- Insulates the innermost 10 kV coil of a transformer phase from the earthed core limb. The coil is wound directly on it, and oil must rise between the two.
- Datum: the limb's axis and the coil's lower end.
- Limb with its binding: 132.2 mm radius.
- Coil: 144 mm inner radius, 560 mm high. In a short circuit it is pressed inward.
- A platform at each end has a round seat, 279 mm across and 15 mm deep, facing the coil. The seats' mouths lie at −60 and 620 mm.
- Ribs on the platforms begin at 142 mm radius and reach to −40 and 600 mm.
- An end ring, 40 mm high and 144.5 mm in inner radius, lies between the ribs and each end of the coil.
- The platforms are pressed together axially; that force belongs to the coil.
- Insulation level 75 kV impulse, in mineral oil up to 85 °C.
- 180 a year, three per transformer.

Between limb and coil there are 11.8 mm for insulation and oil. A tube of resin-bonded paper, wound on a mandrel, takes 4 mm of it, from 135 to 139 mm radius. It slips over the limb's binding with 2.8 mm to spare and is stiff enough to wind a coil on.

Sixteen sticks, 20 mm wide, are glued round it and stand out 5 mm to the coil's inner radius. The oil rises between them, and they back the coil when a short circuit presses it inward.

The tube is 700 mm long and enters each seat by 10 mm, with 0.5 mm of play all round, so the platforms centre it. Its ends stay 5 mm off the seats' floors; a longer tube could take the pressing force that the coil needs.

The sticks are 620 mm long. They pass the coil by 30 mm at each end and stop 10 mm short of the platforms' ribs, so they clear them however the tube is turned.

The model, in build123d:

```python
"""Core cylinder."""

from build123d import *

COIL_H = 560
END_RING_H = 40
PLATFORM_RIB = 20
COLUMNS = 16
STICK_W = 20
CORE_DUCT = 5
TUBE_OVER = 30  # the sticks stand so far past the coil, and stop short of the platforms' ribs
CORE_TUBE, CORE_TUBE_OVER = (135, 139), END_RING_H + PLATFORM_RIB + 10  # inner and outer radius; it reaches into the platforms, which centre it
TAP_COIL = (CORE_TUBE[1] + CORE_DUCT, CORE_TUBE[1] + CORE_DUCT + 17)


def disc(d, t, bore=0, holes=()):
    """A disc, ring or tube on z = 0; holes are (diameter, places)."""
    with BuildPart() as part:
        with BuildSketch():
            Circle(d / 2)
            if bore:
                Circle(bore / 2, mode=Mode.SUBTRACT)
            for size, places in holes:
                with Locations(*places):
                    Circle(size / 2, mode=Mode.SUBTRACT)
        extrude(amount=t)
    return part.part


def wound(radii, height):  # the layers of paper are drawn as one body
    return disc(2 * radii[1], height, 2 * radii[0])


def columns(inner, outer, w, z=0):
    """The plan of the sticks between two radii."""
    with BuildSketch(Plane.XY.offset(z)) as sketch:
        with PolarLocations((inner + outer) / 2, COLUMNS, 180 / COLUMNS):
            Rectangle(outer - inner + 4, w)
        Circle(outer, mode=Mode.INTERSECT)
        Circle(inner, mode=Mode.SUBTRACT)
    return sketch.sketch


radii = CORE_TUBE
over = CORE_TUBE_OVER
inner_coil = None
outer_coil = TAP_COIL

wall = sum(radii) / 2
with BuildPart() as part:
    with Locations((0, 0, -over)):
        add(wound(radii, COIL_H + 2 * over))
    extrude(columns(wall, outer_coil[0], STICK_W, -TUBE_OVER), COIL_H + 2 * TUBE_OVER)
    if inner_coil:
        extrude(columns(inner_coil[1], wall, STICK_W), COIL_H)

result = part.part
```
